- Joins the magnet ring of a drone's outrunner motor to its shaft, and turns at up to 2,700 rpm. Depths are from the underside of the shaft's flange.
- Shaft: 28.02 mm seat below a 58 mm flange. The flange has four M5 threads on a 43 mm circle, and four M6 screw tips stand 3 mm out of it at x ±16, y ±13.
- Magnet ring: steel, 146 mm outside, 141 mm bore, its top at 8 mm depth. Three round dogs, 21.8 mm across, centred 74 mm from the axis and trimmed to the ring's wall, rise 1.5 mm above it. The magnets inside the ring start at 15 mm depth and leave a 135.2 mm bore.
- Fixed parts below: a 55 mm bearing boss up to 6 mm depth, and coils 128 mm across up to 11 mm depth.
- Torque up to 43 N m. The rotor's thrust of 610 N goes from the blade hub, which is screwed on top of the flange, straight into the shaft and not through this part. The windings need moving air.
- 400 a year.

Only 6 mm lies between the flange and the bearing boss. The roof is therefore 5 mm thick and runs 1 mm clear. Screw heads cannot stand below it, so four M5 screws are countersunk from underneath. Four 6.6 mm holes swallow the tips of the M6 screws.

I turn it from 6061 bar, with the bore and the ring's seat in one chucking, because any offset between them would shake the rotor.

The magnet ring is shrunk onto a spigot 6.5 mm long, 0.08 mm oversize and 2.5 mm thick. For air, twelve slots 3 mm high are cut through the rim at its upper edge, so 6.3 mm of the spigot stays a closed hoop and holds its grip. The turning slots throw air outward and draw more past the coils.

The ring's three dogs reach into three of these slots. Should the shrink fit slip, each takes 43 / 0.0718 / 3 = 200 N.

CAD program (CadQuery, mm):

```python
"""Motor bell. It is screwed under the shaft's flange. The magnet ring is shrunk onto its unbroken spigot, with retaining compound.
The flange's underside, from which depths are measured, lies at z = 84; depth runs toward -z."""

import cadquery as cq

CLEAR = {3: 3.4, 4: 4.5, 5: 5.5, 6: 6.6, 8: 9.0}
BELL_D = 146
RING_BORE = 141
BELL_Z = 76
BELL_ROOF = 79
BELL_TOP = 84
BELL_SPIGOT, BELL_BORE, PROP_FLANGE_D, BELL_ROOM_D, VENTS, VENT_D, VENT_AT, VENT_H, VENT_TOP = 6.5, 28, 58, 136, 12, 22, 74, 3, 78.8
RING_PRESS = 0.08
BELL_SINK = 2.9
BELL_SCREW_AT = 21.5
BELL_SCREWS = [(BELL_SCREW_AT * x, BELL_SCREW_AT * y) for x, y in ((1, 0), (0, 1), (-1, 0), (0, -1))]
PROP_SCREWS = [(x, y) for x in (-16, 16) for y in (-13, 13)]


def bell_profile():
    r, low = (RING_BORE + RING_PRESS) / 2, BELL_Z - BELL_SPIGOT
    return [(BELL_BORE / 2, BELL_ROOF), (BELL_ROOM_D / 2, BELL_ROOF), (BELL_ROOM_D / 2, low), (r - 0.5, low), (r, low + 0.5), (r, BELL_Z),
            (BELL_D / 2, BELL_Z), (BELL_D / 2, BELL_TOP - 2.5), (BELL_D / 2 - 1.5, BELL_TOP - 1), (BELL_D / 2 - 5, BELL_TOP - 1), (BELL_D / 2 - 5.6, BELL_TOP - 0.4),
            (PROP_FLANGE_D / 2, BELL_TOP), (BELL_BORE / 2 + 0.5, BELL_TOP), (BELL_BORE / 2, BELL_TOP - 0.5)]


vents = (
    cq.Workplane("XY", origin=(0, 0, VENT_TOP - VENT_H))
    .polarArray(VENT_AT, 0, 360, VENTS)
    .circle(VENT_D / 2)
    .extrude(VENT_H)
)

result = (
    cq.Workplane("XZ")
    .polyline(bell_profile())
    .close()
    .revolve(360, (0, 0, 0), (0, 1, 0))
    .cut(vents)
    # for the tips of the hub screws
    .copyWorkplane(cq.Workplane("XY", origin=(0, 0, BELL_TOP)))
    .pushPoints(PROP_SCREWS)
    .hole(CLEAR[6])
    # bell screws, countersunk from inside the roof
    .copyWorkplane(cq.Workplane(cq.Plane(origin=(0, 0, BELL_ROOF), xDir=(1, 0, 0), normal=(0, 0, -1))))
    .pushPoints(BELL_SCREWS)
    .cskHole(CLEAR[5], CLEAR[5] + 2 * BELL_SINK, 90)
)
```
